- The frame of a small gripper hand. It hangs on a tilting servo's horn and carries a second servo, which turns one finger, and the pivot of the finger geared to it.
- Datum: the tilt axis is y, the middle between the fingers y = 0, up is z; mm.
- Tilt horn: face at y −27.1, looking to +y. Four M2 screws on a 14.5 circle; pilot 3.95 wide, 1.4 high.
- Grip servo: shaft upright at y −11.25. Its lugs press upward on a face at z 14.9. Body 12.2 × 22.8 along y with its middle at y −5.95; M2 lug screws 27.8 apart.
- Its horn, 21 wide, turns between z 26 and 28.5.
- Finger pivot: a post at y 11.25 with a knurled seat for a 6.5 hole, its flange resting at z 27.2. It needs free room down to z 18.
- The shafts' 22.5 spacing sets the gear mesh.
- Load: 10 N straight back on either fingertip, at z −12 and up to 39 off the middle.
- 1,000 a year.

Three faces at different heights and angles have to sit on one light frame. One strip of 1.5 mm aluminium 5052-H32, 23.5 mm wide, gives all three with three bends.

- The near end turns down to the tilt horn and is rounded about the axis.
- The deck has a window for the grip servo, which hangs underneath by its lugs.
- The far end rises and folds back into a shelf at z 27.2 for the post. It stops at y 4.3, 5 mm clear of the turning horn.

The bends scatter more than the gear mesh allows, so the post's hole and the servo's threads are drilled in one jig after bending.

A knock on the far tip twists the short neck above the tilt horn with 10 × 66 = 660 N mm: 3 × 660 / (23.5 × 1.5²) = 37 MPa, which the sheet bears easily. The deck is weaker beside the window, where two strips 5.4 mm wide are left, 18.1 apart between their middles. The same knock, 27.7 below the deck's middle, twists the pair with 277 N mm and bends one up and the other down: 277 / 18.1 × 23.3 / 2 = 178 N mm in each, and 6 × 178 / (5.4 × 1.5²) = 88 MPa. The sideways push adds 11 MPa. That makes 99 MPa, about half the sheet's yield of 190 MPa, so the deck holds too. The M2 threads have 3.75 turns in the sheet. A 4.2 mm hole clears the horn's pilot.

The model, in CadQuery:

```python
"""Carrier."""

import cadquery as cq

LEAD_IN = 0.3
T = 1.5
BEND_R = 1.5  # the least that 5052-H32 bears
M2 = 2
SERVO_L, SERVO_W, SERVO_NOSE = 22.8, 12.2, 6.1  # nose: from the axis to the lead end
SERVO_UP = 4.1
SERVO_HOLES = 27.8
COLLAR_H = 4
SPLINE_H = 3.5
SERVO_PLAY = 0.5  # in its window
HORN_PCD = 14.5
HORN_FLOOR = 2
HORN_PILOT_D = 4
SERVO_MID = SERVO_NOSE - SERVO_L / 2
SPLINE_TOP = SERVO_UP + COLLAR_H + SPLINE_H
HORN_FACE = SPLINE_TOP + HORN_FLOOR
EAR_OUT = 40.7
MODULE = 0.9
GEAR_TEETH = 25
PITCH_R = MODULE * GEAR_TEETH / 2
POST_SEAT_D = 6.5
FLANGE_T = 0.5
BUSH_FLANGE_T = 0.8  # of the finger's bush, which turns on the post's flange
CARRIER_W, CARRIER_FAR, CARRIER_SHELF_END, CARRIER_SHELF_R = 23.5, 25.5, 4.3, 2
FINGER_Z = 30
CARRIER_NEAR = EAR_OUT - HORN_FACE
DECK_Z = FINGER_Z - T - HORN_FACE  # its underside
CARRIER_TOP = FINGER_Z - T - BUSH_FLANGE_T - FLANGE_T
FLANGE_HOLE = HORN_PILOT_D + 0.2  # for the tilt horn's pilot
INNER_BENDS = [(T - CARRIER_NEAR, DECK_Z), (CARRIER_FAR - T, DECK_Z + T), (CARRIER_FAR - T, CARRIER_TOP - T)]  # y, z
OUTER_BENDS = [(-CARRIER_NEAR, DECK_Z + T), (CARRIER_FAR, DECK_Z), (CARRIER_FAR, CARRIER_TOP)]
CARRIER_LINE = [(-CARRIER_NEAR, 0), OUTER_BENDS[0], INNER_BENDS[1], INNER_BENDS[2], (CARRIER_SHELF_END, CARRIER_TOP - T),
                (CARRIER_SHELF_END, CARRIER_TOP), OUTER_BENDS[2], OUTER_BENDS[1], INNER_BENDS[0], (T - CARRIER_NEAR, 0)]


def runs_through(corners):
    """A test for the edges that pass through these y, z corners."""
    return lambda e: any(abs(e.Center().y - y) < 0.01 and abs(e.Center().z - z) < 0.01 for y, z in corners)


carrier = cq.Workplane("YZ").polyline(CARRIER_LINE).close().extrude(CARRIER_W / 2, both=True)
carrier = carrier.edges("|X").filter(runs_through(INNER_BENDS)).fillet(BEND_R)
carrier = carrier.edges("|X").filter(runs_through(OUTER_BENDS)).fillet(BEND_R + T)
carrier = (
    carrier.edges("|Z")
    .filter(lambda e: abs(e.Center().y - CARRIER_SHELF_END) < 0.01)
    .fillet(CARRIER_SHELF_R)
)

flange = cq.Workplane("XZ", origin=(0, -CARRIER_NEAR, 0)).circle(CARRIER_W / 2).extrude(-T)

# pilot hole and M2 threads for the horn
horn_holes = (
    cq.Workplane("XZ", origin=(0, -CARRIER_NEAR, 0))
    .circle(FLANGE_HOLE / 2)
    .polarArray(HORN_PCD / 2, 0, 360, 4)
    .circle(M2 / 2)
    .extrude(-T)
)

# servo window and its M2 threads
servo_holes = (
    cq.Workplane("XY", origin=(0, -PITCH_R - SERVO_MID, DECK_Z))
    .rect(SERVO_W + SERVO_PLAY, SERVO_L + SERVO_PLAY)
    .rarray(1, SERVO_HOLES, 1, 2)
    .circle(M2 / 2)
    .extrude(T)
)

carrier = carrier.union(flange).cut(horn_holes).cut(servo_holes)

# the post's seat
carrier = (
    carrier.faces(">Z")
    .workplane(origin=(0, PITCH_R, CARRIER_TOP))
    .cskHole(POST_SEAT_D, POST_SEAT_D + 2 * LEAD_IN, 90, depth=2 * T)
)

result = carrier
```
